The last gear of a steering servo carries the steering arm. Heights are from the lower bearing's underside.

- Lower bearing 6×12×3 mm, its inner ring on a fixed boss that ends at 2.9. Upper bearing bore 6, from 7.75 with its 0.2 shim, to 10.45; an O-ring 6×0.6 above.
- Driving pinion: 14 teeth, module 0.4, 20°, shift +0.3, 10.8 away, toothed from 1.0 to 5.2. A Ø14.7 gear turns on its axis from 5.2 to 7.4.
- Arm: 25-tooth spline Ø5.9, tip at 15.65, M3 screw 5 deep.
- Sensor coupler: D-shaped, radius 2.3, flat 1.8 off axis, from 3.3 to 5.8. Seen from the arm at mid-travel, with the pinion to the left, the flat is at the top.
- Fixed stops from 5.3 to 7.75, outside radius 5.35, faces 1.2 beside the axis, toward the pinion; contact at ±90°.
- Walls at radius 8.6, closing in to 7.7 above 6.65.
- 1.83 N·m and 92 N sideways at the tip.
- 5,000 a year.

Spline, D-shaped socket and stop lug are not round, so the blank is metal-injection moulded with them. The accurate surfaces follow: turning, hobbing, case-hardening, grinding and nickel plating.

The pinion sets 40 teeth, 16.56 mm over the tips. At stall they carry 1.83 / 0.008 = 229 N, hence 16MnCr5 and a 3.8 mm face.

The lower bearing sits inside the wheel and a 1 mm skirt, which puts it close to the tooth load. Its seat is 0.01 tight and leaves 1.4 mm of steel under the tooth roots. The upper journal is 5.99, so the bearing slides on.

Above the wheel the shaft is Ø6.5, which passes the neighbouring gear with 0.2 to spare. The lug is 2.4 wide and 7.2 long, so its flanks meet the stops at exactly ±90°. At the spline's 5.2 mm root, round the M3 hole, 1.83 N·m twists the steel with about 75 MPa.

The model, in CadQuery:

```python
"""Output gear. Wheel, stop lug, shaft and spline in one.

The part's z = 0 is the wheel's underside, 1 above the lower bearing's. Constants named _Z count from the servo's base, 26.85 below the bearing's underside.
"""

from math import acos, cos, pi, radians, sin, tan
import cadquery as cq

CROWN_Z = 38.6
MODULE, TEETH, SHIFT, BACKLASH = 0.4, 40, -0.3, 0.012
PRESSURE_ANGLE = 20
TIP_D = MODULE * (TEETH + 2 + 2 * SHIFT)
ROOT_D = TIP_D - 4.5 * MODULE
MOTOR_Z = 23.2
LOWER_BUSH_L = 1.6
END_PLAY = 0.05
GAP = 0.4
EDGE = 0.15
LEAD_IN = 0.3
A_FACE = 1
B_FACE = 1.2
OUT_FACE = 3.8
A_Z = MOTOR_Z + LOWER_BUSH_L + END_PLAY
B_Z = A_Z + A_FACE + GAP
OUT_Z = B_Z + B_FACE + GAP
SPLINE_TEETH, SPLINE_D, SPLINE_ROOT_D, SPLINE_DRAFT, SPLINE_TOP_Z = 25, 5.9, 5.2, 0.02, 42.5  # standard 25T servo spline
ARM_SCREW = 3
ARM_MOUTH = 3.3
ARM_THREAD_L = 5
ARM_HOLE_L = 6.5
SHAFT_D, SHAFT_ROOT_R, JOURNAL_TOP_Z, SKIRT_D, SKIRT_L = 6.5, 0.5, 38.1, 14.2, 1
BEARING_BORE = 6
LOWER_BEARING_D, LOWER_BEARING_WIDTH, LOWER_BEARING_RING = 12, 3, 0.8
RELIEF = 0.2
UPPER_BEARING_Z = 34.8
STEEL_PRESS = 0.01
BEARING_SLIP = 0.01
SHIM_T = 0.2
COUPLER_Z = 30.15
COUPLER_L = 2.5
COUPLER_WALL = 0.8
STOP_R, STOP_W, STOP_TOP_Z = 7.2, 2.4, 34.2
POT_SHAFT_D = 3
POT_FLAT = 1


def polar(r, angle):
    return r * cos(angle), r * sin(angle)


def teeth():
    """Involute teeth as a hob leaves them, with one tooth on +X."""
    alpha, pitch = radians(PRESSURE_ANGLE), 2 * pi / TEETH
    base, tip, root = MODULE * TEETH / 2 * cos(alpha), TIP_D / 2, ROOT_D / 2
    foot = root + MODULE / 4
    middle = (max(foot, base) + tip) / 2

    def half(r):
        roll = acos(min(base / r, 1))
        return (pi / 2 + 2 * SHIFT * tan(alpha) - BACKLASH / MODULE) / TEETH + tan(alpha) - alpha - tan(roll) + roll

    outline = cq.Workplane().moveTo(*polar(foot, -half(foot)))
    for k in range(TEETH):
        at = k * pitch
        outline = (
            outline
            .threePointArc(polar(middle, at - half(middle)), polar(tip, at - half(tip)))
            .threePointArc(polar(tip, at), polar(tip, at + half(tip)))
            .threePointArc(polar(middle, at + half(middle)), polar(foot, at + half(foot)))
            .threePointArc(polar(root, at + pitch / 2), polar(foot, at + pitch - half(foot)))
        )
    return outline.close()


def tip_chamfer(r, z):
    """What a lead-in takes off the ends of teeth whose tips lie on r."""
    return (
        cq.Workplane("XZ")
        .polyline([(r - LEAD_IN, z), (r + LEAD_IN, z - 2 * LEAD_IN), (r + LEAD_IN, z)])
        .close()
        .revolve()
    )


def spline(grow=0):
    """The serration that an arm is pushed on to."""
    pitch = 2 * pi / SPLINE_TEETH
    corners = ((SPLINE_ROOT_D, -0.4), (SPLINE_D, -0.08), (SPLINE_D, 0.08), (SPLINE_ROOT_D, 0.4))
    return [polar(d / 2 + grow, (k + share) * pitch) for k in range(SPLINE_TEETH) for d, share in corners]


def d_shape(grow=0):
    """The section of the potentiometer's flatted shaft, larger by so much all round"""
    return (
        cq.Sketch()
        .circle(POT_SHAFT_D / 2 + grow)
        .push([(0, POT_FLAT + grow + POT_SHAFT_D / 2)])
        .rect(2 * POT_SHAFT_D, POT_SHAFT_D, mode="s")
    )


def stop_lug():
    """The lug on the output wheel, inside the root of the teeth"""
    return (
        cq.Workplane()
        .box(STOP_R, STOP_W, STOP_TOP_Z - OUT_Z, centered=(False, True, False))
        .edges("|Z and >X")
        .fillet(EDGE)
    )


def spline_end():
    """The serrated end of the output, with a cone that leads bearing and O-ring on to the journal. The wheel's underside is z = 0."""
    top, foot = SPLINE_TOP_Z - OUT_Z, JOURNAL_TOP_Z - OUT_Z
    cone = cq.Solid.makeCone(
        (BEARING_BORE - BEARING_SLIP) / 2, SPLINE_ROOT_D / 2 - END_PLAY, CROWN_Z - JOURNAL_TOP_Z, pnt=cq.Vector(0, 0, foot)
    )
    return (
        cq.Workplane(origin=(0, 0, foot))
        .polyline(spline(SPLINE_DRAFT))
        .close()
        .workplane(offset=top - foot)
        .polyline(spline(-SPLINE_DRAFT))
        .close()
        .loft(ruled=True)  # drafted for its mould
        .union(cone)
    )


top, seat_r = SPLINE_TOP_Z - OUT_Z, (LOWER_BEARING_D - STEEL_PRESS) / 2
gear = (
    teeth()
    .extrude(OUT_FACE)
    .union(cq.Workplane().circle(SHAFT_D / 2).extrude(UPPER_BEARING_Z - SHIM_T - OUT_Z))
    .edges(cq.selectors.NearestToPointSelector((0, 0, OUT_FACE)))
    .fillet(SHAFT_ROOT_R)
    .union(stop_lug())
    .union(cq.Workplane().circle((BEARING_BORE - BEARING_SLIP) / 2).extrude(JOURNAL_TOP_Z - OUT_Z))
    .union(spline_end())
    .cut(tip_chamfer(SPLINE_D / 2, top))
    .faces(">Z").workplane()
    .cskHole(ARM_SCREW, ARM_MOUTH, 90, ARM_THREAD_L)
    .faces(">Z").workplane()
    .hole(ARM_SCREW - 0.5, ARM_HOLE_L)
)

# Skirt with the seat of the lower bearing, and the socket of the potentiometer's coupler
gear = (
    gear
    .union(cq.Workplane().circle(SKIRT_D / 2).extrude(-SKIRT_L))
    .faces("<Z").workplane()
    .cboreHole(LOWER_BEARING_D - 2 * LOWER_BEARING_RING, 2 * seat_r, LOWER_BEARING_WIDTH, LOWER_BEARING_WIDTH + RELIEF)
    .faces("<Z").edges(cq.selectors.RadiusNthSelector(0))
    .chamfer(LEAD_IN)
    .cut(cq.Workplane().placeSketch(d_shape(COUPLER_WALL)).extrude(COUPLER_Z + COUPLER_L - OUT_Z))
)

result = gear
```
